- Right wall of a wardrobe drawer. Four per wardrobe: 60,000 a year.
- Datum: lower front corner of its outer face; x inward, y back, z up, mm.
- Drawer front at y 0: cam bolt at x 6, z 68; 6 mm dowel at z 100, standing out 22. The cam's centre is at y 34; it is 15 across and 9.5 deep.
- Drawer back, 12 thick, butts against the inner face at x 12, centred on y 444: bolt at z 68, with 8 of thread; dowel at z 100, entering 8.
- Bottom sheet, 3 thick, underside at z 13; its edge reaches x 7.5.
- Steel runner, 2 thick, screwed on from below at x 6, y 75 and 375; screws are 14 long.
- Inside height above the bottom: at least 100.
- Room: y up to 476, z up to 152. To go in, the drawer is lifted 12.5 over the runner's wheels, within the same height.
- Load: half of 82 N, on the runner. Heated bedroom.

The drawer back fixes the inner face at 12 mm, so the wall is 12 mm MDF. A groove 3.4 mm wide and 5 mm deep runs the whole length for the bottom sheet, leaving 7 mm of board. It starts 13 mm up, just above the runner screws' pilots, which are 12.5 mm deep.

At 136 mm high, the wall stands 120 mm above the bottom sheet and 16 mm below the limit, enough for the 12.5 mm lift.

It is 465 mm long, 15 mm more than the drawer back needs. Ending it flush would put the back's bolt only 6 mm from the end, where the board could split. Here it is 21 mm.

The cam pocket is on the inner face and leaves 2.5 mm outside, where the runner moves. The wall is cut from foil-wrapped strip, then grooved and bored. No edge is banded.

CAD program (CadQuery, mm):

```python
"""Right drawer side.

x = 0 is the middle of the board's thickness and x points outward, so x here is 6 less the brief's x.
y and z are the brief's.
"""

import cadquery as cq

PITCH = 32
BOX_T, BOX_H, BOX_INSIDE, BOX_SIDE_L = 12, 136, 438, 465  # 16 of room or more above a box, to lift it over the wheels
GROOVE_Z = 13
GROOVE_W = 3.4
GROOVE_DEPTH = 5
BOX_FIX_Z = (BOX_H + PITCH) / 2  # the cam is at half height, the dowel above it
FLANGE_HOLES = (75, 375)
POCKET, DOWEL, DOWEL_IN = 9.5, 6, 8
CAM_D, CAM_BACK, BOLT_BORE = 15, 34, 8  # standard 15 mm cam at 34 from the edge, with an 8 mm bore for its bolt
BOLT_PILOT, BOLT_THREAD, DOWEL_L = 5, 8, 30
PILOT_D, SCREW_L, PLATE_T, TIP_ROOM = 2.5, 14, 2, 0.5

BOLT_Z = BOX_FIX_Z - PITCH / 2
DOWEL_Z = BOX_FIX_Z + PITCH / 2
BACK_Y = BOX_INSIDE + BOX_T / 2

inner_face = cq.Workplane("YZ", origin=(-BOX_T / 2, 0, 0))
front_edge = cq.Workplane("XZ")
bottom_edge = cq.Workplane("XY")

side = cq.Workplane("XY").box(BOX_T, BOX_SIDE_L, BOX_H, centered=(True, False, False))

# The side of a joint that takes the cams.
side = (
    side.copyWorkplane(inner_face)
    .moveTo(CAM_BACK, BOLT_Z).circle(CAM_D / 2).cutBlind(POCKET)
    .copyWorkplane(front_edge)
    .moveTo(0, BOLT_Z).circle(BOLT_BORE / 2).cutBlind(-CAM_BACK)
    .copyWorkplane(front_edge)
    .moveTo(0, DOWEL_Z).circle(DOWEL / 2).cutBlind(-(DOWEL_L - DOWEL_IN))
)

# The side of a joint that takes the bolts' threads.
side = (
    side.copyWorkplane(inner_face)
    .moveTo(BACK_Y, BOLT_Z).circle(BOLT_PILOT / 2).cutBlind(BOLT_THREAD + 1)
    .copyWorkplane(inner_face)
    .moveTo(BACK_Y, DOWEL_Z).circle(DOWEL / 2).cutBlind(DOWEL_IN + 1)
)

# Pilot holes for the screws of a fitting that is `PLATE_T` thick.
side = (
    side.copyWorkplane(bottom_edge)
    .pushPoints([(0, y) for y in FLANGE_HOLES])
    .circle(PILOT_D / 2)
    .cutBlind(SCREW_L - PLATE_T + TIP_ROOM)
)

# for a drawer's bottom
side = (
    side.copyWorkplane(inner_face)
    .moveTo(BOX_SIDE_L / 2, GROOVE_Z + GROOVE_W / 2)
    .rect(BOX_SIDE_L, GROOVE_W)
    .cutBlind(GROOVE_DEPTH)
)

result = side
```
